The server's power button passes through two layers: a moulded facing 2.4 mm thick with a 4.8 hole and, behind it, a 1.2 steel lip with a 4.6 hole on the same axis.

Behind the lip sits a small side-push switch. Its plunger is 1.7 wide and 0.9 high, with its middle 0.3 below the button's axis. The plunger's tip is 1.65 behind the lip's rear face, give or take a few tenths. It needs 3.5 N, travels 0.2 and springs back by itself. The switch's circuit board starts 2.0 behind the lip, with its top face 1.0 below the axis.

The button must never hold the switch down by itself, must not fall out forwards, and should be easy to find with a fingertip. We need 4,000 a year, for indoor use.

A round PC-ABS moulding, 4.4 mm across, runs in the 4.6 hole and stands 1.0 mm proud at most, with its rim rounded by 0.4 for the finger.

A flange 6.6 mm across and 0.9 thick lies behind the lip and keeps the button in. The mould parts there, and the gate goes into the flange's rim, where it can't be seen.

From the flange a 1.6 mm pip reaches 1.25 mm behind the lip. That leaves 0.4 mm to the plunger, so tolerances can't hold the switch down. Pressed home, the pip still ends 0.15 mm in front of the circuit board.

The full stroke is 0.4 + 0.2 = 0.6 mm. The switch's own spring pushes the button back by 0.2 mm; the other 0.4 is free play. Pressed home, its face still stands 1.0 - 0.6 = 0.4 mm proud. The finger meets the free play before the switch, so the feel should be tried with a fingertip.

After a press, nothing brings the button through its free play, and that sets the stem's length. A stem only 0.3 mm proud could stay at 0.3 - 0.4 = -0.1 mm, just below the facing, where it isn't easy to find. This one stays 1.0 - 0.4 = 0.6 mm proud, less the few tenths by which the plunger may lie further back: with 0.3 mm of that, it still stands 0.3 mm proud after a press and 0.1 mm pressed home.

The part in FreeCAD (millimetres):

```python
"""Power button."""

import math

import FreeCAD as App
import Part
from FreeCAD import Vector

T = 1.21
DRAFT = 0.6
STRIP_T = 2.4
BUTTON_D = 4.4
BUTTON_PLAY = 0.4
LIP_Y = STRIP_T + T
PANEL_Y = (LIP_Y + 2, 31)
SWITCH_Y = PANEL_Y[0] + 1.75
PLUNGER_Y = SWITCH_Y - 2.1

DOWN = Vector(0, 0, -1)

height = LIP_Y + 1  # still proud when its free play isn't taken back
top_r = BUTTON_D / 2 - height * math.tan(math.radians(DRAFT))
cap = Part.makeCone(BUTTON_D / 2, top_r, height)
cap = cap.makeFillet(0.4, [e for e in cap.Edges if e.BoundBox.ZMin > LIP_Y])

flange = Part.makeCylinder((BUTTON_D + 2.2) / 2, 0.9, Vector(0, 0, 0), DOWN)
pin = Part.makeCylinder(1.6 / 2, PLUNGER_Y - LIP_Y - BUTTON_PLAY, Vector(0, 0, 0), DOWN)

button = cap.multiFuse([flange, pin]).removeSplitter()

result = button
Part.show(result)
```
